A cover for the inner side of a robot's right thigh, where a bearing ring turns behind an open hole. The thigh's flat wall is the datum plane; x is forward, z up from the thigh's top face.

- Cover the 67 mm hole at x −12, z −86, and at least the upper 80 mm of a window that begins at z −172, 62 wide there and narrowing downward.
- M3 threads in the wall at (x, z) = (−74, −75), (50, −75), (−33, −160) and (18, −250).
- At the first and third, a 6 mm spacer for a cable clip stands on the panel, 4 mm off the wall. It is 10 mm long, so the clip's underside is 14 mm off the wall; the clip reaches 11.5 mm to one side of its screw. The other two take button heads, 5.7 across.
- A 5 mm cable runs over the panel, its underside 15.5 mm off the wall.
- No load but knocks and the screws' clamping.
- 50 a year, used indoors.

Fifty curved covers a year don't justify a mould, so this one is printed in black resin. It is a shell with a 2 mm wall (about 1.5 near its upper end), crowned across the thigh, which stiffens it without ribs. In a band across it near z −80 the wall is about 1.7: the crown climbs steeply there, and the sections of its outside and inside lofts lie at slightly different heights. Both lofts take 21 sections. By its length the inside would get only 20, which would leave about 0.9, and a knock would crack it there first.

The crown is 15 mm at its highest, which stays 0.5 below the cable. It falls to 14 mm at z −130 and to about 13.3 under the clip at the third screw, which clears it by about 0.7. If it were still 15 mm high at z −130, it would reach 14 mm under that clip and touch it. The panel runs from z −20 to −267. It is widest beside the bearing hole, and narrows with the window below. Both ends are rounded down to the wall.

Clamping a thin crown would crack it, so each screw has a solid 10 mm post that stands on the thigh's wall. A 6.6 mm well in the post ends 4 mm off the wall. The same well fits a button head or a clip's spacer, so all four posts are alike, and the screws press only on solid resin.

The model, in CadQuery:

```python
"""Right inner panel. y = 0 is the thigh's middle plane: the wall that the panel stands on is y = 38, and the crown points to +Y."""

import math
import cadquery as cq

HALF = 38
WALL, SUNK = 2, 4
# Rows (depth under z = 0, x0, x1, crown)
# The inner panel's crown is down to 14 at 130, so that it clears the cable clip at the third screw
INNER = [(20, -82, 60, 11), (86, -88, 64, 15), (130, -78, 57, 14), (175, -57, 48, 13), (220, -42, 40, 10), (267, -34, 31, 8)]
INNER_SCREWS = [(-74, -75), (50, -75), (-33, -160), (18, -250)]
START, END = 52, 18
DRAFT = 1.5


def section(s, x0, x1, crown, mid, slope):
    """The outline across Z at z = -s: x0 to x1 wide at height mid over the wall, and crown high. Both sides lean in from mid by slope, the draft."""
    x, half, high = (x0 + x1) / 2, (x1 - x0) / 2, crown - mid
    lean = min(slope * high, 0.6 * half)
    fine = []
    for k in range(401):
        t = k * math.pi / 400
        rise = abs(math.sin(t)) ** (2 / 3) if 0 < k < 400 else 0
        across = math.copysign(abs(math.cos(t)) ** (2 / 3), math.cos(t))
        fine.append(cq.Vector(x + (half - lean * rise) * across, HALF + mid + high * rise, -s))
    run = [0]
    for a, b in zip(fine, fine[1:]):
        run.append(run[-1] + (b - a).Length)
    points = [fine[0]]
    for k in range(1, 12):
        spot = run[-1] * k / 12
        i = max(j for j in range(400) if run[j] <= spot)
        points.append(fine[i] + (fine[i + 1] - fine[i]) * ((spot - run[i]) / (run[i + 1] - run[i])))
    points.append(fine[-1])
    ways = [cq.Vector(-lean, way * high, 0).normalized() * (run[-1] / 12) for way in (1, -1)]
    arch = cq.Edge.makeSpline(points, tangents=ways, parameters=list(range(13)), scale=False)
    return cq.Wire.assembleEdges([arch, cq.Edge.makeLine(fine[-1], fine[0])])


def closing(row, depth):
    """Rows that close an end over depth with a dome."""
    s, x0, x1, crown = row
    x, out = (x0 + x1) / 2, []
    for f in (0.12, 0.2, 0.3, 0.4, 0.5, 0.6, 0.7, 0.8, 0.87, 0.93, 0.97, 0.99, 1):
        out.append((s + depth * (1 - math.sqrt(1 - f * f)), x + (x0 - x) * f, x + (x1 - x) * f, crown * f))
    return out


def even(rows):
    """Rows at even steps, on curves that pass through the given ones and never overshoot them: a loft through uneven sections bulges."""
    steps = [math.hypot(b[0] - a[0], max(abs(v - u) for u, v in zip(a[1:], b[1:]))) for a, b in zip(rows, rows[1:])]
    rates = [[(v - u) / h for u, v in zip(a, b)] for a, b, h in zip(rows, rows[1:], steps)]
    slopes = [rates[0], *([2 * p * q / (p + q) if p * q > 0 else 0 for p, q in zip(a, b)] for a, b in zip(rates, rates[1:])), rates[-1]]
    # At least 21, so that the panel's outside and inside get the same number: with 20 inside, the wall thins where the crown climbs
    out, count = [], min(max(round(sum(steps) / 15), 21), 40)
    for i in range(count):
        s, k = i * sum(steps) / (count - 1), 0
        while k < len(steps) - 1 and s > steps[k]:
            s, k = s - steps[k], k + 1
        t, h = s / steps[k], steps[k]
        out.append([(1 + 2 * t) * (1 - t) ** 2 * a + t * (1 - t) ** 2 * h * p + t * t * (3 - 2 * t) * b + t * t * (t - 1) * h * q
                    for a, b, p, q in zip(rows[k], rows[k + 1], slopes[k], slopes[k + 1])])
    return out


def laid(wall):
    """The panel's rows, moved in by wall and closed at both ends."""
    rows = []
    for k, r in enumerate(INNER):
        a, b = INNER[max(k - 1, 0)], INNER[min(k + 1, len(INNER) - 1)]
        inset = [wall * math.hypot(1, (b[i] - a[i]) / (b[0] - a[0])) for i in (1, 2, 3)]
        rows.append((r[0], r[1] + inset[0], r[2] - inset[1], r[3] - inset[2]))
    first, last = rows[0], rows[-1]
    top = closing((first[0] + wall, *first[1:]), START - wall)
    bottom = closing((last[0] - wall, *last[1:]), -(END - wall))
    return even(top + rows[1:-1] + bottom[::-1])


def body(wall=0):
    """The smooth solid through the rows. With wall: the room inside, which reaches 1 past the panel's flat side."""
    rows, mid = laid(wall), -1 if wall else 0
    wires = []
    for k, r in enumerate(rows):
        a, b = rows[max(k - 1, 0)], rows[min(k + 1, len(rows) - 1)]
        steep = min(math.hypot(1, max(abs(b[1] - a[1]), abs(b[2] - a[2])) / (b[0] - a[0])), 4)
        wires.append(section(*r, mid, math.tan(math.radians(DRAFT)) * steep))
    return cq.Workplane(obj=cq.Solid.makeLoft(wires))


def screws(d, depth):
    """A cylinder at each screw, from 20 over the wall down by depth."""
    return cq.Workplane("XZ", origin=(0, HALF + 20, 0)).pushPoints(INNER_SCREWS).circle(d / 2).extrude(depth)


# The room inside leaves a post round each screw
inside = body(WALL).cut(screws(10, 22))

result = (
    body()
    .cut(inside)
    .cut(screws(6.6, 20 - SUNK))
    .cut(screws(3.5, 22))
)
```
